- Four of these hold up the deck over a mobile robot's base, one near each corner. Yearly need: 2,000.
- Datum: the top face of a 4 mm steel beam, z = 0. The beam has a 6.6 mm hole on the post's axis.
- Directly under the beam stands a spacer with an M6 thread, 15 mm deep, on the same axis. The post must clamp the beam to it.
- The deck's underside is at z = 116 mm. The deck is 4 mm thick, with a 6.6 mm hole, and is held by an M6 x 16 screw from above.
- Worst load: 700 N straight down, if the loaded robot rocks onto one corner.
- The fitter has open spanners and hex keys. The deck comes off for service, and the post must not turn with its screw.
- Indoors, sometimes damp.

One piece has to join the beam to the spacer and carry the deck, so the post has a stud at its foot and a thread at its top. The M6 stud is 14 mm long. It passes the 4 mm beam and leaves 10 mm in the spacer's 15 mm thread, so the shoulder clamps before the stud bottoms.

The body is 14 mm hexagon bar, 116 mm long, and a spanner on its flats holds it while the deck screw is turned. Free-cutting steel suits turning and threading, and zinc keeps off rust. The top thread is 15 mm deep for the 12 mm of screw that reaches it.

Both ends are chamfered, which leaves a round seat 13.6 mm across. Around the beam's hole that is 111 mm², so 700 N presses with 6 MPa.

The part in FreeCAD (millimetres):

```python
"""Corner post. Its stud clamps the beam's wing to the spacer."""

import math

import FreeCAD as App
import Part
from FreeCAD import Vector

deck_z = 213
post_flats, post_chamfer, post_thread, post_stud = 14, 1.5, 15, 14  # hexagon bar, which a spanner holds
caster_h = 93
beam_t = 4
beam_top = caster_h + beam_t


def solid_of(outline):
    """The solid between an outline of (radius, z) and the axis."""
    points = [(0, outline[0][1]), *outline, (0, outline[-1][1])]
    points = [Vector(r, 0, z) for r, z in points]
    face = Part.Face(Part.makePolygon(points + points[:1]))
    return face.revolve(Vector(0, 0, 0), Vector(0, 0, 1), 360)


post_r = post_flats / 2 + post_chamfer - 0.2
stud_outline = [(2.4, -post_stud), (3, 0.6 - post_stud), (3, 0)]
length = deck_z - beam_top
upper = 6
stud = True

corner_r = post_flats / 2 / math.cos(math.radians(30))
corners = [
    Vector(corner_r * math.cos(math.radians(a)), corner_r * math.sin(math.radians(a)), 0)
    for a in range(0, 360, 60)
]
part = Part.Face(Part.makePolygon(corners + corners[:1])).extrude(Vector(0, 0, length))
part = part.common(solid_of([(post_r - post_chamfer, 0), (post_r, post_chamfer), (post_r, length - post_chamfer), (post_r - post_chamfer, length)]))
part = part.cut(Part.makeCylinder(upper / 2, post_thread, Vector(0, 0, length - post_thread)))
if stud:
    part = part.fuse(solid_of(stud_outline))
else:
    part = part.cut(Part.makeCylinder(6 / 2, post_thread))

result = part.removeSplitter()
Part.show(result)
```
